A light barrier counts products leaving a labeller's belt conveyor. We need one bracket design that holds the M18 sensor on one side of the belt and its 60 x 20 mm reflector, upright on two M3 screws 48 mm apart, on the other.

The datum is an M6 bolt through the flat foot of the belt's side guide. The beam's axis lies 111.5 mm above that foot and square to the belt. The guide's upright stands 25 to 27 mm from the bolt toward the belt and is 66 mm high; the sensor's front, 7 mm ahead of its mounting face, must not pass the guide's belt side. Expect damp air, wiping down and knocks of 50 N at beam height. Eighty are needed a year.

Both sides need the same beam height, so a single angle carries both hole patterns: 18.4 mm for the sensor, with a 3.4 mm hole 24 mm above and below it for the reflector. The patterns don't overlap.

It is laser-cut from 4 mm stainless 304 and folded once, which needs no tooling and no paint in damp air. The upright's face stands 18 mm from the bolt. With 7 mm of sensor ahead of it, the front ends at 25 mm, 2 mm behind the guide's belt side.

A 50 N knock at 111.5 mm gives 5.6 Nm. Across the foot at the bolt hole, 33.4 mm of width is left: 5,575/(33.4·4²/6) = 63 MPa, well inside what 304 takes. The 40 mm width leaves room for the sensor's 24 mm nuts. The top corners are rounded to 4 mm, because hands pass there.

The part in FreeCAD (millimetres):

```python
"""Eye bracket. Carries the product sensor on one side of the belt, and the reflector on the other."""

import math
import FreeCAD as App
import Part
from FreeCAD import Vector

CLEAR = {3: 3.4, 4: 4.5, 5: 5.5, 6: 6.6, 8: 9, 10: 11, 12: 13.5}  # ISO 273, medium
FRAME_W = 40
FRAME_X, FRAME_TOP = 310, 460
FRAME_OUT = FRAME_X + FRAME_W / 2
BED_T = 1.5
BED_TOP = FRAME_TOP + BED_T
GUIDE_T = 2
GUIDE_BOLT_X = 314
EYE_Z = 575
EYE_D = 18
BRACKET_T, BRACKET_W, BRACKET_H, BRACKET_X = 4, 40, 140, 296
REFLECTOR_HOLES = 48
PX = Vector(1, 0, 0)
PZ = Vector(0, 0, 1)
SIDES = (-1, 1)


def section(start, end, height, t, y):
    """The side profile of a sheet that lies from z = 0 to t, with a flange folded up square to it, inside radius t.
    The bend starts at x = start. height is the outside size, up from the underside."""
    def point(x, z):
        return Vector(x, y, z)

    def middle(radius):
        return point(start - radius * math.sqrt(0.5), 2 * t - radius * math.sqrt(0.5))

    outer, inner = start - 2 * t, start - t
    curves = [
        Part.LineSegment(point(end, 0), point(start, 0)),
        Part.Arc(point(start, 0), middle(2 * t), point(outer, 2 * t)),
        Part.LineSegment(point(outer, 2 * t), point(outer, height)),
        Part.LineSegment(point(outer, height), point(inner, height)),
        Part.LineSegment(point(inner, height), point(inner, 2 * t)),
        Part.Arc(point(inner, 2 * t), middle(t), point(start, t)),
        Part.LineSegment(point(start, t), point(end, t)),
        Part.LineSegment(point(end, t), point(end, 0)),
    ]
    return Part.Face(Part.Wire([c.toShape() for c in curves]))


bend, high = BRACKET_X + 2 * BRACKET_T - GUIDE_BOLT_X, EYE_Z - BED_TOP - GUIDE_T
profile = section(bend, FRAME_OUT - GUIDE_BOLT_X, BRACKET_H, BRACKET_T, -BRACKET_W / 2)
bracket = profile.extrude(Vector(0, BRACKET_W, 0))

corners = [e for e in bracket.Edges
           if abs(e.CenterOfMass.z - BRACKET_H) < 0.01 and abs(abs(e.CenterOfMass.y) - BRACKET_W / 2) < 0.01]
bracket = bracket.makeFillet(4, corners)

back = bend - 2 * BRACKET_T - 1
through = BRACKET_T + 2
holes = [
    Part.makeCylinder(CLEAR[6] / 2, through, Vector(0, 0, -1), PZ),
    Part.makeCylinder(EYE_D / 2 + 0.2, through, Vector(back, 0, high), PX),
]
for s in SIDES:
    holes.append(Part.makeCylinder(CLEAR[3] / 2, through, Vector(back, 0, high + s * REFLECTOR_HOLES / 2), PX))
for hole in holes:
    bracket = bracket.cut(hole)

result = bracket
Part.show(result)
```
